Inside a hinged flap on a fork carriage sits an inductive switch that tells when a pallet is home. I need the bracket that holds it. The switch is M12 x 1, threaded over 42 mm, and weighs 35 g. It lies parallel to the carriage plate with its axis 11 mm in front of it. Its sensing face must be set 2 mm from a steel vane, then locked with one nut, 17 mm across flats and 4 thick. The flap's inner face comes no nearer than 22 mm to the plate. Pallets bump the carriage all day, and the gap must not wander. 200 a year.

The switch is light, but its gap has to be set and then stay, so the lug itself is threaded M12 x 1. Turning the switch sets the 2 mm, and a single nut locks it.

The lug is laser-cut from 8 mm S235 and welded to the carriage plate by its straight end. Eight millimetres gives eight turns of the fine thread. The eye has a 10 mm radius, which leaves 4 mm of steel around the thread and matches the nut's size.

The hole's centre is 11 mm from the welded end, where the switch's axis must be. The eye reaches 21 mm from the plate, 1 short of the flap at its nearest.

The model, in CadQuery:

```python
"""Switch lug. The origin is the hole's centre, Z runs along the switch, and the carriage plate's face is at X = -11."""

import cadquery as cq

LUG_T = 8
FLAP_SWITCH_X = 11
SWITCH_LUG_R = 10

reach = FLAP_SWITCH_X
radius = SWITCH_LUG_R
hole = 12

lug = (
    cq.Workplane("XY")
    .moveTo(0, -radius)
    .threePointArc((radius, 0), (0, radius))
    .lineTo(-reach, radius)
    .lineTo(-reach, -radius)
    .close()
    .moveTo(0, 0)
    .circle(hole / 2)
    .extrude(LUG_T)
)

result = lug
```
